- Fills the space between a forklift's leg and the plate that supports the load wheel's axle, and passes the wheel's load across.
- Datum: the leg's front end, its outer face and its mid-height.
- The leg's outer face is steel, 8 thick, and flat for 50 above and below mid-height; beyond that it curves away.
- The axle plate is parallel to that face, 10 outboard. Its tail overlaps the leg by 30, from 58 below mid-height to 50 above, and its two rear corners are rounded to 20.
- The axle pushes the plate upward with up to 7.9 kN, 133 ahead of the leg's end.
- 400 a year. Indoors, painted with the frame.

The gap fixes the thickness at 10 mm; length and height follow from the moment. If this joint carries the whole load, the moment about the weld's centre is 7.9 kN × 154 mm = 1.22 kN m.

A rectangle 26 long and 84 high keeps the weld far from its centre. Its front edge is flush with the leg's end, so the fillets to the leg run along the top, bottom and rear edges. With a 4 mm throat their worst corner sees about 96 MPa from the moment. The height stops 8 mm short of each end of the leg's flat, so the weld doesn't run onto the curve. The length stops 4 mm short of the plate's tail. At the packer's upper rear corner the plate's rounding takes this ledge down to nothing, and even 4 mm is too narrow for a fillet with a 4 mm throat, whose legs are 5.7 mm. So the plate must be welded along the packer's front, top and bottom edges, not the rear one, and the top weld must stop 10 mm short of the rear corner, where the ledge is 7 mm wide. The moment about this weld's centre is 7.9 kN × 137 mm = 1.08 kN m, and with a 4 mm throat its worst end sees about 100 MPa from it.

It is laser-cut from 10 mm S355, the same weldable grade as its neighbours need, with no holes or bends.

The model, in FreeCAD:

```python
"""Cheek packer. Sets the tail of the axle plate, the cheek, out from the leg.

x runs forward, and the leg's front end is at x = -88; y runs up from the floor, and the leg's mid-height is at y = 132;
z runs outward from the leg's outer face.
"""

import FreeCAD as App
import Part
from FreeCAD import Vector

RAIL_X = 465
RAIL_Z = 132
LEG_END = -88
LEG_X = 540
WHEEL_W = 80
CHEEK_X = RAIL_X + WHEEL_W + 5
CHEEK_TAIL = -118
PACKER_H = 84

packer = Part.makeBox(
    LEG_END - (CHEEK_TAIL + 4),
    PACKER_H,
    CHEEK_X - LEG_X,
    Vector(CHEEK_TAIL + 4, RAIL_Z - PACKER_H / 2, 0),
)

result = packer
Part.show(result)
```
